This shell is the chest of a character robot that serves food: a white, waisted figure, wide at its foot. It hides the frame but carries only trim, a light ring and a start button. 2,000 a year.

Datum: floor midway between the drive wheels, y negative forward, in mm.

- Height: from z 293 to the head's seam at z 1022.
- Frame: two uprights with front faces at y -204, x ±20 to ±40. Steel tabs face forward at y -211, with holes at x ±60, z 330 and 450.
- Foot plate: top at z 300, M4 threads at x ±189, y -58. Ahead of y -66 it is cut away beyond x ±177, which leaves an ear round each thread.
- The back cover closes the column from behind; the two must not gape between z 385 and 1014.
- Below the back cover, from z 293 to 351, the seat of a dish tub carries on the foot's outline behind y -42.
- A dark stripe, 58 wide, runs up the middle to a light ring, 50 across, at z 682. The stripe has two pegs, 6 thick, at z 400 and 600. The ring's board stands at y -220, with screws at z 647 and 717.
- A bow tie sits at z 967 on two pegs at x ±35.
- Room: x ±215, y -245 at the front.
- Wiped daily, splashed.

The figure's double curve and 2,000 a year call for a moulding: white ABS, 3 mm thick. I want a mould that simply opens forward. So at every height the shell ends about 10 mm or more before its curve would reach its widest, and it only narrows toward the front.

It is about 160 wide at the waist and flares to 410 at the foot, where it covers the steel tabs. The stripe lies in a recess, and the wall steps inward behind it to keep its thickness. Holes for ring and pegs run in the opening direction.

Four bosses meet the steel tabs, ten take the back cover's screws, and two hold the ring's board. At the foot, a shelf in each wing lies on the foot plate, slotted for its screw.

From about z 393 to 1010 a rib inside each rear edge runs on 3 mm under the back cover's lip. It stops the cover's edge from sinking in and the shell's from spreading. It can't stop the reverse, nor hold the cover forward: that falls to the ten screws, at most 180 mm apart, and to the stiffness of the two mouldings. The rib ends 8 mm short of the brief's range at the foot and 4 mm short at the top; there the nearest screws, at z 420 and 985, must keep the seam shut. To reach both ends, the rib's loft must get two more sections, at z 385 and 1014. Whether the seam stays shut midway between the screws is still open: it must be measured on the first mouldings, and where it gapes, both shells need a further pair of screws.

The part in CadQuery (millimetres):

```python
"""Front shell."""

import math
import cadquery as cq

WALL = 3  # of all mouldings
DRAFT = 1
SEAM = 0.3
LAP, LAP_WALL = 3, 1.4  # shells overlap so far at their seams, under an outer lip of this thickness
PLATE = 4  # the foot plate, and the deck below it
CLEAR = {3: 3.4, 4: 4.5, 5: 5.5, 6: 6.6, 8: 8.4}  # clearance holes, by thread
PILOT = {2.9: 2.3, 4.2: 3.3}  # holes for thread-forming screws
BOSS_D = 8
FAR = 600
BASE_HALF = 206
BASE_FRONT = -234
SKIRT_TOP = 252
BAND_LOW, BAND_TOP = 293, 351
BAND_SEAM = -42  # up to BAND_TOP the shell ends here, against the tub's seat
NECK_Z = 1022
FRONT_ROWS = [  # z, half width, front, widest at y, fullness
    (283, 205, -234, -30, 2.75), (325, 205, -234, -30, 2.7), (352, 203, -234, -32, 2.6), (381, 187, -234, -70, 2.45),
    (414, 163, -234, -110, 2.45), (454, 138, -234, -144, 2.5), (498, 116, -234, -168, 2.6), (550, 98, -234, -178, 2.7),
    (610, 88, -234, -185, 2.8), (700, 82, -233, -188, 2.9), (800, 80, -230, -186, 3), (900, 83, -224, -180, 3.1),
    (965, 90, -219, -172, 3.2), (1035, 101, -210, -162, 3.3)]
BACK_ROWS = [  # z, edge of the front shell at y, widest at y, back, fullness
    (343, -46, -76, -42.4, 4.4), (351, -54, -82, -42.8, 4.3), (355, -67, -86, -43.8, 4.1), (362, -79, -94, -48, 3.8), (381, -100, -114, -62, 3.4),
    (414, -130, -143, -90, 3), (454, -158, -170, -115, 2.8), (498, -178, -190, -133, 2.7), (550, -188, -199, -143, 2.7),
    (610, -195, -205, -148, 2.7), (700, -198, -208, -149, 2.7), (800, -196, -206, -149, 2.7), (900, -190, -200, -146, 2.7),
    (965, -182, -192, -140, 2.7), (1035, -172, -182, -133, 2.7)]
STRIPE_W, STRIPE_FLOOR = 58, -231
STRIPE_PEGS, PEG_D = (400, 600), 6
RING_Z = 682
RING_D = 50
RING_BOARD_Y, RING_SCREWS = -220, (RING_Z - 35, RING_Z + 35)
BOW_Z = 967
BOW_PEGS, BOW_PEG_D = (-35, 35), 3
FOOT_SCREWS = [(s * 60, z) for z in (330, 450) for s in (-1, 1)]  # front shell to the steel tabs: x, z
SHELL_SCREWS = [(s * x, z) for x, z in ((138, 420), (68, 520), (57, 700), (57, 870), (66, 985)) for s in (-1, 1)]  # back cover to front shell
WING_SCREW, WING_TAB, WING_EAR = (189, -58), (181, -49), -66  # front shell's wings to foot plate: the screw, the tab's free corner, the front of the plate's ear
TONGUE_FROM, TONGUE_TO = 385, NECK_Z - 8
DECK_Z = SKIRT_TOP
PROFILE_H = 40
SPINE_Z = DECK_Z + PLATE
TUB_PLATE_Z = SPINE_Z + PROFILE_H
COLUMN_Z = TUB_PLATE_Z + PLATE
GUSSET_FRONT = -211


def tan(degrees):
    return math.tan(math.radians(degrees))


def between(rows, z):
    """The row at height z, on smooth curves through the rows that never overshoot them."""
    rates = [[(v - u) / (b[0] - a[0]) for u, v in zip(a, b)] for a, b in zip(rows, rows[1:])]
    slopes = [rates[0], *([2 * p * q / (p + q) if p * q > 0 else 0 for p, q in zip(a, b)] for a, b in zip(rates, rates[1:])), rates[-1]]
    k = min(max(sum(r[0] <= z for r in rows) - 1, 0), len(rows) - 2)
    h = rows[k + 1][0] - rows[k][0]
    t = (z - rows[k][0]) / h
    return [(1 + 2 * t) * (1 - t) ** 2 * a + t * (1 - t) ** 2 * h * p + t * t * (3 - 2 * t) * b + t * t * (t - 1) * h * q
            for a, b, p, q in zip(rows[k], rows[k + 1], slopes[k], slopes[k + 1])]


def taper(start, way, length, d, draft=0.5):
    """A boss, pin or hole that has the diameter d at its start and widens along its way."""
    return cq.Solid.makeCone(d / 2, d / 2 + length * tan(draft), length, cq.Vector(*start), cq.Vector(*way))


def pilot(floor, way, length, screw):
    """The cored hole in a boss, from its floor out: it has the screw's pilot size near its mouth."""
    return taper(floor, way, length, PILOT[screw] + 0.15 - 2 * length * tan(0.5))


def side_view(points, half=FAR):
    """A solid that has this outline, in y and z, all across x."""
    return cq.Workplane("YZ").polyline(points).close().extrude(half, both=True)


def bow_section(z, half, y, depth, fullness):
    """Half of a superellipse: from (half, y) round through (0, y + depth), closed by a line."""
    turns = [k * math.pi / 240 for k in range(241)]
    fine = [cq.Vector(half * math.copysign(abs(math.cos(t)) ** (2 / fullness), math.cos(t)), y + depth * abs(math.sin(t)) ** (2 / fullness) * (0 < k < 240), z) for k, t in enumerate(turns)]
    run = [0]
    for a, b in zip(fine, fine[1:]):
        run.append(run[-1] + math.hypot((b.x - a.x) / half, (b.y - a.y) / depth))
    points = [fine[0]]
    for k in range(1, 14):
        i = sum(s <= run[-1] * k / 14 for s in run) - 1
        points.append(fine[i] + (fine[i + 1] - fine[i]) * ((run[-1] * k / 14 - run[i]) / (run[i + 1] - run[i])))
    ways = [cq.Vector(0, s * depth * run[-1] / 14, 0) for s in (1, -1)]
    bow = cq.Edge.makeSpline([*points, fine[-1]], tangents=ways, parameters=list(range(15)), scale=False)
    return cq.Wire.assembleEdges([bow, cq.Edge.makeLine(fine[-1], fine[0])])


def front_row(z):
    _, half, front, widest, fullness = between(FRONT_ROWS, z)
    return half, widest, front, fullness


def edge_y(z):
    return between(BACK_ROWS, z)[1]


def back_row(z):
    """The back cover is as wide as the front shell where the two meet."""
    _, edge, widest, back, fullness = between(BACK_ROWS, z)
    share = lambda y, end, n: (1 - abs((edge - y) / (end - y)) ** n) ** (1 / n)
    half, *front = front_row(z)
    return half * share(*front) / share(widest, back, fullness), widest, back, fullness


def column_section(row, z, inset):
    """Half width, widest place, depth and fullness of one side of the column, so far inside its outer face."""
    (half, y, end, fullness), above, below = row(z), row(z + 2), row(z - 2)
    across, along = (inset * math.hypot(1, (above[i] - below[i]) / 4) for i in (0, 2))
    past = math.copysign(1, end - y)
    return half - across, y - past * (inset > 0), end - y - past * (along - (inset > 0)), fullness


def front_body(inset=0, count=36):
    """A smooth solid through the rows of the front, or with an inset the room in it."""
    low, top = FRONT_ROWS[0][0] + 2, FRONT_ROWS[-1][0] - 3
    levels = [low + (top - low) * k / count for k in range(count + 1)]
    return cq.Workplane(obj=cq.Solid.makeLoft([bow_section(z, *column_section(front_row, z, inset)) for z in levels]))


def edge_line(shift):
    """Where the two shells meet, from the side; from the band up to the neck."""
    levels = [BAND_TOP + k for k in (0, 4, 11, 25, 45, 70, 105, 150, 200, 260, 350, 450, 550, 615)]
    return [(edge_y(z) + shift, z) for z in (*levels, NECK_Z)]


def behind_front():
    """All that lies behind, over and under the front shell."""
    return (
        cq.Workplane("YZ")
        .spline(edge_line(0))
        .lineTo(-250, NECK_Z + 0.7)
        .lineTo(-250, NECK_Z + 100)
        .lineTo(100, NECK_Z + 100)
        .lineTo(100, BAND_LOW - 100)
        .lineTo(-250, BAND_LOW - 100)
        .lineTo(-250, BAND_LOW - 1.5)
        .lineTo(BAND_SEAM + 1, BAND_LOW + 0.3)
        .lineTo(BAND_SEAM, BAND_TOP - 0.3)
        .close()
        .extrude(FAR, both=True)
    )


def shell_joint(x, z):
    """Where a well of the back cover meets its boss."""
    return max(min(round(edge_y(z)) - 4, round(front_inside(x, z)) + 22), min(row[1] for row in BACK_ROWS) + 1)


def front_inside(x, z):
    """The y of the front shell's inner face."""
    half, y, front, fullness = front_row(z)
    return y + (front + WALL - y) * (1 - (abs(x) / (half - WALL)) ** fullness) ** (1 / fullness)


def stripe_outline(grow, y, low):
    r = STRIPE_W / 2 + grow
    return (
        cq.Workplane("XZ", origin=(0, y, 0))
        .moveTo(-r, low)
        .lineTo(r, low)
        .lineTo(r, RING_Z)
        .threePointArc((0, RING_Z + r), (-r, RING_Z))
        .close()
    )


def front_tongues():
    """Ribs inside both edges, which run on under the back cover's lip."""
    def section(s, y, z):
        outer, inner = (half * (1 - ((y - widest) / depth) ** n) ** (1 / n)
                        for half, widest, depth, n in (column_section(back_row, z, inset) for inset in (LAP_WALL + SEAM, LAP_WALL + SEAM + 2)))
        corners = [(inner, y), (outer, y), (outer + 1, y - 50), (inner - 1, y - 50)]
        return cq.Wire.makePolygon([cq.Vector(s * x, v, z) for x, v in corners], close=True)
    tip = cq.Edge.makeSpline([cq.Vector(0, y, z) for y, z in edge_line(LAP)])
    points = [point for point in (tip.positionAt(k / 60) for k in range(60)) if TONGUE_FROM < point.z < TONGUE_TO]
    return cq.Compound.makeCompound([cq.Solid.makeLoft([section(s, point.y, point.z) for point in points]) for s in (-1, 1)])


def wing_tabs():
    """Shelves that lie on the ears of the foot plate, each with a slot for its screw."""
    (x, y), run, slope = WING_TAB, 130, tan(0.55)
    faces = lambda v: [(v, COLUMN_Z + (v - WING_EAR) * slope), (v, COLUMN_Z + WALL - (v - WING_SCREW[1]) * slope)]
    base = cq.Workplane("XY", origin=(0, 0, COLUMN_Z - WALL))
    slot = (
        base.center(WING_SCREW[0], WING_SCREW[1] + 10)
        .slot2D(20 + CLEAR[4], CLEAR[4], 90)
        .extrude(3 * WALL)
    )
    return (
        cq.Workplane("XY", origin=(0, 0, COLUMN_Z - WALL))
        .polyline([(x, y), (x - run * tan(DRAFT), y - run), (BASE_HALF - 3, y - run), (BASE_HALF - 3, y)])
        .close()
        .extrude(3 * WALL)
        .cut(slot)
        .intersect(side_view([*faces(0), *faces(BASE_FRONT)[::-1]]))
        .mirror("YZ", union=True)
    )


def front_hollow():
    posts = [*[(x, GUSSET_FRONT, z, 4.2) for x, z in FOOT_SCREWS], *[(x, shell_joint(x, z), z, 4.2) for x, z in SHELL_SCREWS], *[(0, RING_BOARD_Y, z, 2.9) for z in RING_SCREWS]]
    bosses = [taper((x, y, z), (0, -1, 0), y - BASE_FRONT, BOSS_D if d > 3 else 6) for x, y, z, d in posts]
    pilots = [pilot((x, front_inside(x, z) + 1.5, z), (0, 1, 0), y - front_inside(x, z), d) for x, y, z, d in posts]
    return (
        front_body(WALL)
        .cut(stripe_outline(2.5, STRIPE_FLOOR + WALL, BAND_LOW - 20).extrude(8))  # the wall steps in behind the stripe
        .union(behind_front())
        .cut(front_tongues())
        .cut(wing_tabs())
        .cut(cq.Compound.makeCompound(bosses))
        .union(cq.Compound.makeCompound(pilots))
    )


def front_openings():
    holes = (
        cq.Workplane("XZ", origin=(0, STRIPE_FLOOR + WALL, 0))
        .moveTo(0, RING_Z)
        .circle(RING_D / 2 + 0.2)
        .moveTo(0, STRIPE_PEGS[0])
        .circle(PEG_D / 2 + 0.25)
        .extrude(2 * WALL)
    )
    bow_holes = [taper((x, front_inside(x, BOW_Z) + 2, BOW_Z), (0, -1, 0), 10, BOW_PEG_D + 0.4) for x in BOW_PEGS]
    return (
        stripe_outline(0.2, STRIPE_FLOOR, BAND_LOW - 5)
        .extrude(8)
        .union(holes)
        .union(cq.Compound.makeCompound(bow_holes))
    )


gate_hole = (
    cq.Workplane("XZ", origin=(0, STRIPE_FLOOR, 0))
    .moveTo(0, STRIPE_PEGS[1])
    .circle(PEG_D / 2 + 0.25)
    .extrude(2 * WALL, both=True)
)

shell = (
    front_body()
    .cut(front_hollow())
    .cut(front_openings())
    .cut(gate_hole)  # drilled where the gate was
)

result = shell
```
